- In a light robot arm, this lever takes the elbow servo's motion to a push rod. It swings through 107°.
- Datum: the servo's axis, with depth measured outward from the arm's middle plane.
- Servo side: an SG90 horn, single arm 18 mm long and 1.5 mm thick, hub 7.2 mm. The horn's inner face lies at depth 10, and the servo's collar begins at 14.2. No screw can reach this horn.
- Rod side: the rod pivots 35 mm from the axis on a 4 mm sleeve, 4 mm long, held by an M3 x 10 screw. The sleeve ends at depth 7.2.
- The upper arm's hub ends at depth 6.6 and turns on the same axis. Its 6.3 mm bore needs a journal here, since nothing else carries that side.
- Torque: 0.04 N·m in use and 0.15 at stall; the rod may then push with 9 N.
- Dry room, 50 a year.

Two things share this axis: the crank is driven from one side and has to carry the upper arm's hub on the other. I print both jobs into one PLA piece, lying on its outer face with the journal up.

The plate runs from depth 7.2 to 13.2. That is 6 mm, and it leaves 1 mm to the servo's collar. The horn lies in a 3.2 mm deep pocket on the outer face and is glued, because there is no way in for a screw. Servo and upper arm then keep it from coming off.

The journal is 6 mm in diameter, with 0.3 mm of play in the arm's bore, and enters it by 4.4 mm. A low collar round its root keeps the arm off the plate.

At the rod's end the M3 screw forms its own thread in a 2.5 mm hole and uses the full 6 mm. The plate tapers from a 7 mm radius at the hub to 5.5 mm there. A recess, also 3.2 mm deep, lies between the two.

The model, in CadQuery:

```python
"""Crank. The servo's axis is z; z = 0 is the plate's inner face, at depth 7.2, and +z points outward to the servo."""

import math
import cadquery as cq

PLAY = 0.3  # between printed pieces that run on each other
PUSH = 0.2  # between printed pieces that are pushed together
LEAD_IN = 0.4
PILOT_M3 = 2.5  # for thread-forming screws M3
SERVO_UP = 6.8
SERVO_EAR_T = 2.5
SERVO_COLLAR_H = 4
SPLINE_H = 3
HORN_HUB_D = 7.2
HORN_WEB = 1.2
HORN_REACH = 18
HORN_ROOT_W = 5.4
HORN_TIP_W = 3.4
SPLINE_TOP = SERVO_UP + SERVO_COLLAR_H + SPLINE_H
HORN_TOP = SPLINE_TOP + HORN_WEB
CHEEK_Y = 18.5
CHEEK_T = 4
SIDE_SERVO_Y = CHEEK_Y + CHEEK_T + SERVO_EAR_T
HORN_Y = SIDE_SERVO_Y - HORN_TOP
CRANK = 35
ARM_HALF = 6.6
FOREARM_T = 6
ROD_EYE_R = 5.5
ROD_T = 3.6
CRANK_T, CRANK_R, CRANK_RECESS, CRANK_RECESS_W = 6, 7, (20, 30.5), 6.5
STUB_D, STUB_L = 6, 4.4
FORK_Y = FOREARM_T / 2 + PLAY
CRANK_Y = FORK_Y + ROD_T + PLAY  # inner face of the crank


def polar(r, angle, start=(0, 0)):
    return (start[0] + r * math.cos(math.radians(angle)), start[1] + r * math.sin(math.radians(angle)))


def tapered(plane, a, ra, b, rb):
    """Two circles and the band between their tangents."""
    way = math.degrees(math.atan2(b[1] - a[1], b[0] - a[0]))
    side = math.degrees(math.acos((ra - rb) / math.dist(a, b)))
    return (
        plane.moveTo(*polar(ra, way + side, a))
        .threePointArc(polar(-ra, way, a), polar(ra, way - side, a))
        .lineTo(*polar(rb, way - side, b))
        .threePointArc(polar(rb, way, b), polar(rb, way + side, b))
        .close()
    )


def horn(plane, height, play=0):
    arm = tapered(
        plane, (0, 0), HORN_ROOT_W / 2 + play, (HORN_REACH - HORN_TIP_W / 2, 0), HORN_TIP_W / 2 + play
    ).extrude(height)
    return cq.Workplane("XY", origin=plane.plane.origin).circle(HORN_HUB_D / 2 + play).extrude(height).union(arm)


plate = tapered(cq.Workplane("XY"), (0, 0), CRANK_R, (CRANK, 0), ROD_EYE_R).extrude(CRANK_T)
boss = cq.Workplane("XY").circle(STUB_D / 2 + 2).extrude(-(CRANK_Y - ARM_HALF - PLAY))
stub = cq.Workplane("XY").circle(STUB_D / 2).extrude(-(CRANK_Y - ARM_HALF + STUB_L))
crank = plate.union(boss).union(stub).faces("<Z").edges().chamfer(LEAD_IN)

# the SG90 horn is glued in, and is captive between servo and upper arm
floor = HORN_Y - CRANK_Y
pocket = horn(cq.Workplane("XY", origin=(0, 0, floor)), CRANK_T, PUSH / 2)
recess = (
    cq.Workplane("XY", origin=(sum(CRANK_RECESS) / 2, 0, floor))
    .rect(CRANK_RECESS[1] - CRANK_RECESS[0], CRANK_RECESS_W)
    .extrude(CRANK_T)
    .edges("|Z")
    .fillet(1)
)
crank = crank.cut(pocket).cut(recess)

screw = cq.Workplane("XY").center(CRANK, 0).circle(PILOT_M3 / 2).extrude(CRANK_T)
result = crank.cut(screw)
```
